- Holds a round touch display in the face of a desk robot.
- Datum: the lens's centre, with Y up.
- Lens: glass, 55 mm across, with a 0.4 mm bevel round its back edge. The whole display weighs 13 g.
- Seat in the shell: 55.2 mm across, with a ledge that reaches in to 48.8 mm. The seat is 1.6 mm deep, the lens is 1.1 mm thick, and their fronts must be flush.
- Behind the lens: a 48.2 mm panel, whose 13 mm wide frame crosses the ledge at the bottom in a keyway that is 13.8 mm wide at its mouth.
- Loads: a 10 g shake, and a 10 N finger press. No water.
- Volume: 20,000 a year.

Depth comes first: 1.6 mm of seat less 1.1 mm of glass leaves 0.5 mm, so that is the tape's thickness.

The ring is 54.8 mm outside, 0.2 mm a side clear of the seat, and 3 mm wide, so its inner edge follows the ledge and stays 0.3 mm off the panel. A 15 mm gap at the bottom clears the frame and its keyway. With no water to keep out, the ring need not be closed.

Inside the bevel, just under 400 mm² is stuck to the glass. A 10 g shake of 13 g pulls with 1.3 N, about 3 kPa, which is very little for an adhesive tape. Foam also evens out small errors between glass and ledge.

It is die-cut from double-sided acrylic foam tape.

The model, in build123d:

```python
"""Lens tape."""

from build123d import *

DRIVER_W = 13
TAPE_D, TAPE_W, TAPE_T = 54.8, 3, 0.5
TAPE_GAP = DRIVER_W + 2

with BuildPart() as tape:
    with BuildSketch():
        Circle(TAPE_D / 2)
        Circle(TAPE_D / 2 - TAPE_W, mode=Mode.SUBTRACT)
        with Locations((0, -TAPE_D / 2)):
            Rectangle(TAPE_GAP, TAPE_GAP, mode=Mode.SUBTRACT)
    extrude(amount=TAPE_T)

result = tape.part
```
